Two roller chains lift the carriage of a pallet dispenser. Each ends in an upright M16 anchor bolt, which this part joins to the carriage's side.

- Datum: x = 0 at the outer face of a 20 mm steel plate on the carriage; y = 0 in the chain's plane, positive rearward.
- Anchor axis: x = 40, y = 0. A nut above and one below, each 24 mm across flats, are turned to level the carriage.
- The plate's face reaches 33 mm behind the chain's plane and is 120 mm high at that edge.
- Load: 5.9 kN up at each lift with a full stack; 20 kN if the carriage jams and the brake slips.
- Room: cabinet skin at x = 70; a guide track fills the space ahead of y = −42, from x = 23 outward.
- 60 a year, in a dusty hall.

The chain pulls 40 mm outside the plate, so this is a short cantilever. A solid block is simplest: S235 flat bar, 50 × 40 mm, sawn 62 mm long and welded by its end to the plate.

The 40 mm stands upright, in the direction of bending. At 20 kN the root sees 20 × 40 = 800 N m on 50 × 40² / 6 = 13,300 mm³, or 60 MPa. A normal full lift gives 18 MPa, which is kind to a weld that is loaded every cycle.

A plain 17 mm hole lets the M16 shank slide for levelling. The 50 mm width and the 22 mm beyond the hole's axis give both nuts a full seat. The outer end stays 8 mm inside the skin, and the front face 17 mm behind the track.

The part in CadQuery (millimetres):

```python
"""Carriage lug."""

import cadquery as cq

BRACE_X = 955
LIFT_CHAIN_X = 995
ANCHOR_HOLE = 17
CARRIAGE_LUG = (50, 40)
CHAIN_LUG_LENGTH = 62

w, h = CARRIAGE_LUG

result = (
    cq.Workplane("XY")
    .box(CHAIN_LUG_LENGTH, w, h, centered=(False, True, True))
    .faces(">Z")
    .workplane(origin=(LIFT_CHAIN_X - BRACE_X, 0, 0))
    .hole(ANCHOR_HOLE)
)
```
